This bracket links two drive modules at a walking robot's hip. Datum is the hip centre: x along the pitch axis outward, y to the rear.

- Pitch module, which turns the bracket: output face at x = -68, 82 across, eight M5 threads on 70, pilot bore 50, hollow shaft on the axis.
- Roll module, which the bracket holds: axis y, body 110 across, put in from behind. Its flange face lies at y = 65, with a 90 mm nose in front and eight M5 on 100.
- Front strap: seats at y = -40, with one M6 at x = -61.5 and two 4 mm dowels at z = ±22.5.
- Rear cover: seats at y = 85, with M3 at x = -59, z = ±31.

Two cable bundles, each passing an 8 mm hole, run from the pitch shaft to the rear. The leg turns in the space beyond x = -54, ahead of y = 52. Each module gives up to 310 N m. Indoors; 40 a year.

The bracket must carry 310 N m round a corner, from a face across x to a ring across y. One piece milled from 7075 does this without a joint at the corner; at 40 a year a casting pattern wouldn't pay.

The base is 13 mm thick. The eight M5 heads clamp 8 mm and sink 5 mm, so they stay out of the leg's space. At 35 mm radius each screw passes 310 / (8 x 0.035) = 1.1 kN by friction. A 2 mm spigot centres the base.

The ring is 27 mm deep: a 7 mm plate under the roll module's screws, and a 20 mm pocket round its body with a wall of 4.7 mm. The two cable bundles lie in 8 mm bores inside the base, where the turning leg can't reach them. They enter through a slot over the pitch shaft. The base narrows from 84 to 56 mm toward the strap. The piece is tumbled and anodised.

The model, in FreeCAD:

```python
"""Hip bracket. Turns on the pitch module and holds the roll module in a sleeve behind the hip."""

import math

import FreeCAD as App
import Part
from FreeCAD import Vector

PITCH_FACE = 68
ROLL_FACE = 52
LEAD = 0.5  # lead-in chamfer
PLAY = 0.04  # taken off a pilot that slides into its bore
TIGHT = -0.02
METRIC = {  # pitch, core, clearance, counterbore
    3: (0.5, 2.5, 3.4, 6.2),
    5: (0.8, 4.2, 5.5, 9.4),
    6: (1, 5, 6.6, 11),
}


def polar(radius, angle):
    return radius * math.cos(math.radians(angle)), radius * math.sin(math.radians(angle))


def bolt_circle(diameter, count):
    return [polar(diameter / 2, (k + 0.5) * 360 / count) for k in range(count)]


def grid(us, vs):
    return [(u, v) for u in us for v in vs]


def outline(*corners):
    """A polygon of corners (u, v), or (u, v, radius) where they are rounded."""
    points, turns = [Vector(c[0], c[1], 0) for c in corners], []
    for k, (corner, at) in enumerate(zip(corners, points)):
        if len(corner) < 3:
            turns.append((at,))
            continue
        back = (points[k - 1] - at).normalize()
        on = (points[(k + 1) % len(points)] - at).normalize()
        radius, half = corner[2], back.getAngle(on) / 2
        reach = radius / math.tan(half)
        crest = at + (back + on).normalize() * (radius / math.sin(half) - radius)
        turns.append((at + back * reach, crest, at + on * reach))
    return closed(turns)


def closed(turns):
    """A face from corners and three-point arcs, joined by straight lines."""
    edges = []
    for turn, following in zip(turns, turns[1:] + turns[:1]):
        if len(turn) == 3:
            edges.append(Part.Arc(*turn).toShape())
        if (following[0] - turn[-1]).Length > 1e-6:
            edges.append(Part.makeLine(turn[-1], following[0]))
    return Part.Face(Part.Wire(edges))


def oblong(u0, u1, v0, v1, radius):
    return outline((u0, v0, radius), (u1, v0, radius), (u1, v1, radius), (u0, v1, radius))


def hull(*circles):
    """The outline that runs anticlockwise round circles (u, v, radius)."""
    normals = []
    for a, b in zip(circles, circles[1:] + circles[:1]):
        du, dv = b[0] - a[0], b[1] - a[1]
        normals.append(math.degrees(math.atan2(dv, du) - math.acos((a[2] - b[2]) / math.hypot(du, dv))))
    turns = []
    for k, (u, v, radius) in enumerate(circles):
        sweep = (normals[k] - normals[k - 1]) % 360
        turns.append(tuple(Vector(u, v, 0) + Vector(*polar(radius, normals[k - 1] + sweep * s), 0) for s in (0, 0.5, 1)))
    return closed(turns)


def across(axis, at, u=0, v=0):
    """A point across an axis: u, v are y, z across "x"; x, z across "y"."""
    return Vector(at, u, v) if axis == "x" else Vector(u, at, v)


def pad(axis, face, start, end):
    """Extrudes a sketch between two places on an axis."""
    turn = App.Rotation(Vector(1, 1, 1), 120) if axis == "x" else App.Rotation(Vector(1, 0, 0), 90)
    face.Placement = App.Placement(across(axis, start), turn)
    return face.extrude(across(axis, end) - across(axis, start))


def rod(axis, diameter, start, end, u=0, v=0):
    way = across(axis, end) - across(axis, start)
    return Part.makeCylinder(diameter / 2, way.Length, across(axis, start, u, v), way)


def taper(axis, first, last, start, end, u=0, v=0):
    way = across(axis, end) - across(axis, start)
    return Part.makeCone(first / 2, last / 2, way.Length, across(axis, start, u, v), way)


def holes(axis, diameter, points, start, end):
    return [rod(axis, diameter, start, end, u, v) for u, v in points]


def seat(axis, diameter, mouth, floor, u=0, v=0, lead=LEAD):
    """A bore with a lead-in at its mouth."""
    step = math.copysign(lead, floor - mouth)
    return [
        taper(axis, diameter + 2 * lead, diameter, mouth, mouth + step, u, v),
        rod(axis, diameter, mouth + step, floor, u, v),
    ]


def spigot(axis, diameter, root, tip):
    """A pilot with a lead-in at its tip."""
    step = math.copysign(LEAD, root - tip)
    return [
        rod(axis, diameter, root, tip + step),
        taper(axis, diameter, diameter - 2 * LEAD, tip + step, tip),
    ]


def tapped(axis, size, length, points, head, joint):
    """Screws bear at head, and their threads begin at joint."""
    pitch, core = METRIC[size][:2]
    way = math.copysign(1, joint - head)
    # The tap goes one and a half pitches past the screw's tip.
    depth = math.ceil(2 * (length - abs(joint - head) + 1.5 * pitch)) / 2
    mouth = joint - way * 0.1
    return (holes(axis, size, points, mouth, joint + way * depth)
            + holes(axis, core, points, mouth, joint + way * (depth + 2 * pitch)))


def dowel_holes(axis, size, length, points, joint, way):
    tools = holes(axis, size - 0.2, points, joint, joint + way * (length / 2 + 1.5))
    for u, v in points:
        tools += seat(axis, size + TIGHT, joint, joint + way * (length / 2 + 0.5), u, v, lead=0.3)
    return tools


# Large joint module
OUTSIDE = 110
PILOT = 90  # the reducer's nose, which centres it in the link
NOSE = 13  # height of the output face
PLATE = 7  # thickness of the link under the mounting screws
RECESS = 50  # pilot bore in the output
MOUNT = bolt_circle(100, 8)  # mounting screws
BOLTS = bolt_circle(70, 8)  # output screws

BRACKET_BACK, BRACKET_FRONT, BRACKET_REAR = -55, -40, ROLL_FACE + 33  # inner face and both ends of the hip bracket
LOOM_WAY, LOOM_WAYS = 8, grid([-62.5], (-4.5, 4.5))  # the leg's two looms lie inside the bracket, out of the turning leg's reach
STRAP_SCREWS = [(-61.5, 0)]
STRAP_DOWELS = grid([-61.5], (-22.5, 22.5))
DRUM_COVER_SCREWS = grid([-59], (-31, 31))

ring = ROLL_FACE + NOSE - PLATE
drum = pad("y", hull((0, 0, 60), (3 - PITCH_FACE, 39, 3), (3 - PITCH_FACE, -39, 3)), BRACKET_REAR, ring)
plate = pad("x", outline((BRACKET_FRONT, -28, 2), (-22, -42, 20), (ring, -42), (ring, 42), (-22, 42, 20), (BRACKET_FRONT, 28, 2)), -PITCH_FACE, BRACKET_BACK)
bracket = drum.fuse([plate] + spigot("x", RECESS - PLAY, -PITCH_FACE, -PITCH_FACE - 2)).removeSplitter()

# Seat of the roll module: pocket for its body, pilot bore and screw holes
tools = seat("y", OUTSIDE + 0.6, BRACKET_REAR, ring + PLATE)
tools += seat("y", PILOT, ring + PLATE, ring)
tools += holes("y", METRIC[5][2], MOUNT, ring, ring + PLATE + 0.1)

# Output screws of the pitch module
head = BRACKET_BACK - 5
tools += holes("x", METRIC[5][2], BOLTS, head, -PITCH_FACE - 0.1)
tools += holes("x", METRIC[5][3], BOLTS, head, BRACKET_BACK)

tools += holes("y", LOOM_WAY, LOOM_WAYS, BRACKET_REAR, 14)
tools.append(pad("x", oblong(-8, 21, -10, 10, 4.4), -PITCH_FACE - 5, BRACKET_BACK + 5))
tools += tapped("y", 6, 20, STRAP_SCREWS, BRACKET_FRONT - 8, BRACKET_FRONT)
tools += dowel_holes("y", 4, 12, STRAP_DOWELS, BRACKET_FRONT, 1)
tools += tapped("y", 3, 8, DRUM_COVER_SCREWS, BRACKET_REAR + 3, BRACKET_REAR)

result = bracket.cut(tools).removeSplitter()
Part.show(result)
```
